The lower shell of a child's remote control. Datum: x from the centre line, y from the tail, z down from the split.

- Upper shell: outline 136 × 57.9 mm, 1.2 mm tongue.
- Tapping screws, 2.6 × 8 mm with 4.9 mm heads, go up into the upper pieces at (±7.2, 121.3), (0, 30.5), (0, 11).
- Circuit board: underside 0.25 mm above the split; it needs support against key presses.
- Two AA cells, 14.3 × 50.3 mm, opposed, at x = ±7.4, centre y = 73.5, z = 9. Seen from the lid with the nose up, the left one has its plus end at the nose.
- Contacts 6 mm wide hang from the board at x = ±7.4, y = 46.5 and 100.5, and bow inward to 24.37 mm from the cells' centre. Cells must not crush them.
- Lid: 71.8 × 30.8 × 1.5 mm, centred on the cells. M2.5 screw at y = 41.7; at the other end a tongue, 10 mm wide, reaches y = 111.6.
- A 5 mm LED looks out at the nose, on the split.
- At most 20 mm deep; falls from 850 mm; 100,000 a year.

The cells set the depth: 9 mm to their axes, 7.15 of radius, 0.35 of room and a 1.5 mm lid make 18 mm. The shell is ABS, 2 mm thick, and parts on the split. The mould's outer half forms the cell bay and the screw wells, so no side core is needed.

The bay is 30 × 55.4 mm, with slots in its floor for the contacts. Ribs beside each contact stand 0.4 mm behind the cell's rim. In a fall they stop the cell before the leaf is overbent, and at the positive ends they stand closer in, to keep a reversed cell off its contact. That leaves only about 0.02 mm, so it is to be tested. A rib along the middle of the floor supports the board.

The lid's screw is used at every cell change, so it gets a brass insert. It goes in from inside, and the screw pulls it against a shoulder, not out of the plastic. A window under the skin takes the tongue. A nail notch at the edge helps to lift the lid.

The part in FreeCAD (millimetres):

```python
"""Handset bottom."""

import math
import FreeCAD as App
import Part
from FreeCAD import Vector

WALL, THIN, RIB = 2.0, 1.5, 1.3
LIP_H = 1.2
GROOVE_IN = 0.95
GAP, DRAFT, SHUT_DRAFT, NAIL_NOTCH = 0.2, 0.7, 3, 6
BIG_CLEAR = 2.9
BIG_WELL = 5.4
WELL_WALL, WELL_FLOOR = 1.2, 1.8
INSERT_D, INSERT_L, INSERT_SUNK, INSERT_BOSS, TONGUE = 3.5, 4, 3.3, 6.4, (10, 2.2, 1.3)
DIMPLE_H = 3.5
HANDSET = [(9, 0, 16), (15.5, 6, 8), (24.7, 32, 6), (21.2, 44.3, 3), (24, 70, 8), (29.3, 86, 12), (22.6, 124.3, 6), (6.2, 136), (6.2, 129.6)]
HANDSET_SEAM = 18
HANDSET_BOARD_Z = 18.25
INLAY_SCREWS, TAIL_SCREW, EMITTER_Y = [(7.2, 121.3), (-7.2, 121.3), (0, 30.5)], (0, 11), 122.7
AA_D, AA_L, AA_X, AA_Y, AA_Z = 14.3, 50.3, 7.4, 73.5, 9  # IEC R6 cells
AA_BAY, DOOR, DOOR_SCREW_Y, AA_PIP, AA_PLAY, AA_STOP_X = (30, 55.4), (31, 72), 31.8, 1.2, 0.4, 4.9
CONTACT_W = 6


def tan(angle):
    return math.tan(math.radians(angle))


def both(half):
    """The whole outline from its right half."""
    return [*half, *[(-x, *rest) for x, *rest in reversed(half) if x]]


def rect(w, h, r=0, x=0, y=0):
    return [(x + i * w / 2, y + j * h / 2, r) for i, j in ((-1, -1), (1, -1), (1, 1), (-1, 1))]


def span(x0, x1, y0, y1):
    return rect(abs(x1 - x0), abs(y1 - y0), 0, (x0 + x1) / 2, (y0 + y1) / 2)


def outline(corners, inset=0, z=0):
    """The closed wire through the rounded corners, moved inward by inset."""
    points, turns, edges = [Vector(c[0], c[1], z) for c in corners], [], []
    for k, corner in enumerate(corners):
        u = (points[k] - points[k - 1]).normalize()
        v = (points[(k + 1) % len(points)] - points[k]).normalize()
        at = points[k] + Vector(-u.y - v.y, u.x + v.x, 0) * (inset / (1 + u.dot(v)))
        r = max(corner[2] - math.copysign(1, u.cross(v).z) * inset, 0.1) if len(corner) > 2 and corner[2] else 0
        half = math.acos(u.dot(v)) / 2
        start, end = at - u * (r * math.tan(half)), at + v * (r * math.tan(half))
        middle = at + (v - u).normalize() * (r * (1 / math.cos(half) - 1))
        turns.append((start, middle, end, r))
    for before, (start, middle, end, r) in zip([turns[-1], *turns], turns):
        if (start - before[2]).Length > 1e-6:
            edges.append(Part.LineSegment(before[2], start).toShape())
        if r:
            edges.append(Part.Arc(start, middle, end).toShape())
    return Part.Wire(edges)


def slab(corners, z0, z1, inset=0):
    """A straight extrusion from z0 to z1."""
    return Part.Face(outline(corners, inset, z0)).extrude(Vector(0, 0, z1 - z0))


def rib(corners, tip, root, draft=DRAFT, inset=0):
    """An extrusion that has its outline at the tip and grows toward its root."""
    grown = inset - abs(root - tip) * tan(draft)
    return Part.makeLoft([outline(corners, grown, root), outline(corners, inset, tip)], True, True)


def post(x, y, d, tip, root, draft=DRAFT):
    """A boss, or the pin that cores a hole: d across at the tip."""
    h = root - tip
    return Part.makeCone(d / 2, d / 2 + h * tan(draft), h, Vector(x, y, tip))


def hole(x, y, d, z0, z1):
    return Part.makeCylinder(d / 2, z1 - z0, Vector(x, y, z0))


def groove(body):
    """The rebate that takes the tongue in the other half."""
    return slab(both(HANDSET), -1, LIP_H + GAP, GROOVE_IN).cut(body)


def wells(places, joint, top, d=BIG_WELL, more=0, floor=WELL_FLOOR):
    """The rooms of sunk screw heads in a half whose bosses reach past the seam by joint; more grows them into their walls."""
    return [post(x, y, d + 2 * more, floor * (1 - more / WELL_WALL) - joint, top) for x, y in places]


INSERT_Z = -DIMPLE_H - INSERT_SUNK


def insert_holes(lid, x):
    """The insert goes in from behind, so that the screw draws it against a shoulder."""
    holes = [hole(x, 0, INSERT_D, INSERT_Z - INSERT_L - 1, INSERT_Z), hole(x, 0, BIG_CLEAR, INSERT_Z, 0)]
    return [h.transformed(lid.toMatrix()) for h in holes]


def tongue_slot(lid, length, floor):
    """The window in the end of a bay, through which the lid's tongue reaches under the skin."""
    window = span(-length / 2 - TONGUE[1] - 0.4, 0.6 - length / 2, -TONGUE[0] / 2 - GAP, TONGUE[0] / 2 + GAP)
    return rib(window, -WALL, floor - 2, SHUT_DRAFT).transformed(lid.toMatrix())


def faceted(rings):
    """A solid through the handset's outline at (height, inset)."""
    return Part.makeLoft([outline(both(HANDSET), inset, z) for z, inset in rings], True, True)


def handset_bottom_body(inset, past=0):
    h = HANDSET_SEAM
    return faceted([(-past, inset - past * tan(1.5)), (h - 4.5 - inset * 0.2, inset + 0.35), (h - 1.3 - inset * 0.7, 1.7 + inset * 0.7), (h - inset, 4 + inset * 0.2)])


def emitter_notch():
    return Part.makeCylinder(5.2 / 2, 40, Vector(0, EMITTER_Y + 1, 0), Vector(0, 1, 0))


HANDSET_SCREWS, HANDSET_JOINT = [*INLAY_SCREWS, TAIL_SCREW], HANDSET_BOARD_Z - HANDSET_SEAM
DOOR_LID = App.Placement(Vector(0, AA_Y, HANDSET_SEAM), App.Rotation(Vector(0, 0, 1), -90))
AA_FLOOR = HANDSET_SEAM - AA_Z - AA_D / 2 - 0.1


def aa_bay(more=0):
    return [
        rib(rect(*AA_BAY, 1.5, 0, AA_Y), AA_FLOOR - more, HANDSET_SEAM + 1, DRAFT, -more),
        rib(rect(*DOOR, 2, 0, AA_Y), HANDSET_SEAM - DIMPLE_H - more, HANDSET_SEAM + 1, 1, -more),
    ]


def door_tongue_slot():
    return tongue_slot(DOOR_LID, DOOR[1], -DIMPLE_H)


def aa_stops():
    """Ribs beside each contact that meet the cell's rim before the leaf is overbent; they also keep a reversed cell off its contact."""
    ends = [(-s * AA_X + i * AA_STOP_X, s * j, AA_L / 2 + AA_PLAY - AA_PIP * (j > 0)) for s in (1, -1) for j in (1, -1) for i in (1, -1)]
    return [rib(span(x - RIB / 2, x + RIB / 2, AA_Y + way * stop, AA_Y + way * (AA_BAY[1] / 2 + 0.6)), HANDSET_SEAM - AA_Z + 3, AA_FLOOR - 0.5) for x, way, stop in ends]


def make_handset_bottom():
    """Z down from the seam."""
    door_boss = post(DOOR_SCREW_Y, 0, INSERT_BOSS, INSERT_Z - INSERT_L, -DIMPLE_H).transformed(DOOR_LID.toMatrix())
    inside = [*aa_bay(RIB), door_boss]
    shell = handset_bottom_body(0).cut(handset_bottom_body(WALL, 3).cut(inside))
    # the screw bosses end within the skin
    bosses = wells(HANDSET_SCREWS, HANDSET_JOINT, HANDSET_SEAM - WALL / 2, more=WELL_WALL)
    shell = shell.fuse([*bosses, slab(rect(RIB, AA_BAY[1] - 10, 0, 0, AA_Y), -HANDSET_JOINT, 1)]).removeSplitter()
    shell = shell.cut(groove(handset_bottom_body(WALL + 0.1, 3)))
    shell = shell.cut([*aa_bay(), *wells(HANDSET_SCREWS, HANDSET_JOINT, 20, floor=RIB), emitter_notch()])
    shell = shell.fuse(aa_stops()).removeSplitter()
    shell = shell.cut([*[hole(x, y, BIG_CLEAR, -2, 5) for x, y in HANDSET_SCREWS], *insert_holes(DOOR_LID, DOOR_SCREW_Y), door_tongue_slot()])
    shell = shell.cut(rib(rect(1.4, NAIL_NOTCH, 0.5, DOOR[0] / 2, AA_Y), HANDSET_SEAM - THIN - GAP, HANDSET_SEAM + 1))  # a nail lifts the door here, and its gate clears
    shell = shell.cut([slab(rect(CONTACT_W + 1, 3.2, 0, i * AA_X, AA_Y + j * (AA_BAY[1] / 2 - 1.7)), -1, AA_FLOOR + 0.5) for i in (1, -1) for j in (1, -1)])
    return shell.removeSplitter()


result = make_handset_bottom()
Part.show(result)
```
